At each end of a servo motor's rotor core sits a ring that holds the sheet packs together lengthwise and gives up metal when the rotor is balanced. It grips a steel shaft seat of 32.06 mm, between 20 and 120 °C, at up to 4000 rpm. One face lies on the core, 53.3 across, and close to its magnets, which reach 59.4; their field must not be shorted. With the rings on, the rotor passes through a 61 mm stator bore, and a glass band of 60 is wound beside them. Along the shaft there is room for 4 mm at the front and 6 at the rear. Two go into each motor, 6,000 a year.

Steel would short the magnets' ends, and aluminium gives little weight for each hole drilled. Brass is neither magnetic nor light, and it turns easily. I part the rings off C360 tube and face them.

The bore is 32.00, an interference of 0.06. Heated to 200 °C it grows by about 0.12 and drops onto the seat. At 120 °C brass has outgrown the shaft by some 0.03, so half the grip is left. Bonding to the core helps it.

At 59 outside, the ring covers the magnets' ends almost fully, yet stays 0.5 under the band and 1 mm clear of the stator's bore. It is 4 thick, which fits both ends, so one part serves for both. A hole drilled near the rim, 5 across and 3 deep to the tip of its point, takes out 0.33 g and leaves 1 mm of brass behind it; any deeper, and the drill soon reaches the core or a magnet. All edges are broken by 0.5, so the ring starts squarely on the shaft.

The model, in build123d:

```python
"""Balance ring."""

from build123d import *

LEAD_IN = 0.5
RING_D = 59
RING_BORE = 32
RING_T = 4


def section(*points):
    """Half a lengthwise section through (r, z); a third number rounds that corner."""
    with BuildSketch() as half:
        with BuildLine():
            Polyline([p[:2] for p in points], close=True)
        make_face()
        for r, z, radius in (p for p in points if len(p) == 3):
            fillet(half.vertices().sort_by_distance((r, z, 0))[0], radius)
    return Plane.XZ * half.sketch


def ring(outside, bore, z0, z1, edge=0):
    """The section of a ring, its edges broken by edge."""
    a, b = bore / 2, outside / 2
    if not edge:
        return section((a, z0), (b, z0), (b, z1), (a, z1))
    return section((a + edge, z0), (b - edge, z0), (b, z0 + edge), (b, z1 - edge), (b - edge, z1), (a + edge, z1), (a, z1 - edge), (a, z0 + edge))


with BuildPart() as balance:
    revolve(ring(RING_D, RING_BORE, 0, RING_T, LEAD_IN), Axis.Z)

result = balance.part
```
